- Keeps dust and fingers off a polished fibre tip until the plug is used.
- Ferrule: hard ceramic, 2.499 diameter, standing 2.0 out of the plug's nose. Measured back from its tip, a chamfer widens it from about 1.5 to full diameter in 0.7.
- The tip's face is domed and sloped 8°. Nothing may touch it.
- Room round the ferrule inside the nose: 4.8 diameter, 5.2 deep.
- Put on and pulled off by bare fingers, several times; it must not drop off in the bag.
- 500,000 a year, so it has to be very cheap.

Gripping a hard ferrule gently, for very little money, suits soft LDPE moulded in a straight pull.

The cap is 7.7 long. Its 4.0 stem enters the nose with 0.4 to spare all round, and a 4.4 head stays outside for the fingers.

The bore holds the ferrule on a band 2.0 long and 0.05 tight. With the cap fully home, the innermost 0.4 of the band lies round the ferrule's chamfer, so about 1.6 of it grips. Toward the mouth it opens to 2.8, so the tip finds its way in and only the band rubs.

Below the band, the bore steps in to a pocket 1.9 across and 0.8 deep. The step meets the ferrule's chamfer about 0.27 behind the tip, which leaves about 0.5 between the polished face and the floor. The cap can therefore be pushed fully home without touching the face. Its hold in the bag is to be tried on sample parts.

The model, in FreeCAD:

```python
"""SC cap. z runs from the head's closed end, at 0, to the mouth; with the cap fully home, the ferrule's tip is at about z = 2.7."""

import math

import FreeCAD as App
import Part
from FreeCAD import Vector

DRAFT = 0.5
SC_FERRULE_D = 2.499
CAP_L = 7.7
CAP_GRIP, CAP_BAND, CAP_POCKET = 0.05, 2, 0.8  # a band grips the ferrule, and a shoulder keeps its polished face off the floor
SC_CAP = {"head_d": 4.4, "head_l": 2.4, "stem_d": 4.0, "bore": (SC_FERRULE_D, 1.9, 5.5)}


def round_solid(steps):
    """A solid of revolution under (diameter, z) pairs."""
    points = [Vector(d / 2, 0, z) for d, z in [(0, steps[0][1]), *steps, (0, steps[-1][1])]]
    profile = Part.Face(Part.makePolygon(points + points[:1]))
    return profile.revolve(Vector(0, 0, 0), Vector(0, 0, 1), 360)


def cap(head_d, head_l, stem_d, bore):
    head = Part.makeCylinder(head_d / 2, head_l)
    head = head.makeFillet(0.4, [e for e in head.Edges if abs(e.CenterOfMass.z) < 1e-6])
    stem_l = CAP_L - head_l
    mouth_r = stem_d / 2 - stem_l * math.tan(math.radians(DRAFT))
    stem = Part.makeCone(stem_d / 2, mouth_r, stem_l, Vector(0, 0, head_l))
    return head.fuse(stem).cut(cap_core(*bore))


def cap_core(ferrule_d, pocket_d, depth):
    floor, grip, clear = CAP_L - depth, ferrule_d - CAP_GRIP, ferrule_d + CAP_GRIP
    shoulder = floor + CAP_POCKET
    return round_solid([(pocket_d, floor), (pocket_d, shoulder), (grip, shoulder), (grip, shoulder + CAP_BAND),
                        (clear, shoulder + CAP_BAND + 0.3), (clear + CAP_GRIP, CAP_L - 0.3), (clear + 0.25, CAP_L)])


result = cap(**SC_CAP)
Part.show(result)
```
